- Idler gear in the 6:1 planetary hub of a tow tug; three share the load in each of two hubs.
- It meshes with a sun of 18 teeth and an inner ring of 108 teeth, both module 1.5 and 20°. Its axis lies 47.25 mm from the sun's.
- It turns on a drawn-cup needle bearing, 32 mm outside and 26 mm long, pressed into it.
- Room: a round pocket of 74 mm diameter, and 30.4 mm between two thrust washers of 42 mm diameter.
- Worst load, with the brake locked: 6.7 kN at each mesh, both pushing the same way across the axis, so every tooth is bent both ways in a turn.
- Oil bath, about 130 rpm.
- 480 a year.

The tooth count follows from the mates: (108 − 18) / 2 = 45. The tip diameter is then 70.5 mm, 1.75 mm clear of the pocket's wall.

I use nearly all the width there is: 30 mm, with 0.2 mm of play at each washer. At 6.7 kN the tooth root sees about 370 MPa, and alternating, since an idler's teeth are pushed from both sides. A soft steel wouldn't last at that. Case-hardened 16MnCr5 takes it, and the locked brake is a rare event.

The bore is 31.97 mm, so the 32 mm bearing cup is held by its press fit. It is ground after hardening, which brings it true to the teeth again. Both ends have a 0.5 mm chamfer to start the cup. From bore to tooth root there are still 16 mm of solid rim, so pressing in the cup doesn't disturb the teeth.

The faces are plain and the same on both sides, so the gear can't be fitted the wrong way round.

CAD program (CadQuery, mm):

```python
"""Planet."""

from math import acos, cos, degrees, pi, radians, sin, tan
import cadquery as cq

HUB_M = 1.5
PLANET_TEETH = 45
BACKLASH = 0.15
PLANET_W = 30
NEEDLE_D = 32


def polar(radius, angle):
    return radius * cos(radians(angle)), radius * sin(radians(angle))


def flank(module, count, radius, backlash):
    """Half the angle that a 20 degree involute tooth spans at a radius."""
    involute, pitch = lambda angle: tan(angle) - angle, module * count / 2
    pressure = acos(min(pitch * cos(radians(20)) / radius, 1))
    return degrees((pi * module / 2 - backlash) / (2 * pitch) + involute(radians(20)) - involute(pressure))


def gear(module, count):
    """A spur gear's section, with a tooth on +X."""
    pitch = module * count / 2
    root, tip = pitch - 1.25 * module, pitch + module
    step = 360 / count
    spot = lambda k, radius, side: polar(radius, k * step + side * flank(module, count, radius, BACKLASH))
    section = cq.Workplane("XY").moveTo(*spot(0, root, -1))
    for k in range(count):
        section = (
            section.threePointArc(spot(k, pitch, -1), spot(k, tip, -1))
            .threePointArc(polar(tip, k * step), spot(k, tip, 1))
            .threePointArc(spot(k, pitch, 1), spot(k, root, 1))
            .threePointArc(polar(root, (k + 0.5) * step), spot(k + 1, root, -1))
        )
    return section.close()


PLANET_BORE = NEEDLE_D - 0.03  # N6

planet = (
    gear(HUB_M, PLANET_TEETH)
    .extrude(PLANET_W)
    .faces(">Z")
    .workplane(origin=(0, 0, 0))
    .hole(PLANET_BORE)
)

# both rims of the bore are centred on the axis
planet = planet.edges(cq.selectors.BoxSelector((-1, -1, -1), (1, 1, PLANET_W + 1))).chamfer(0.5)

result = planet
```
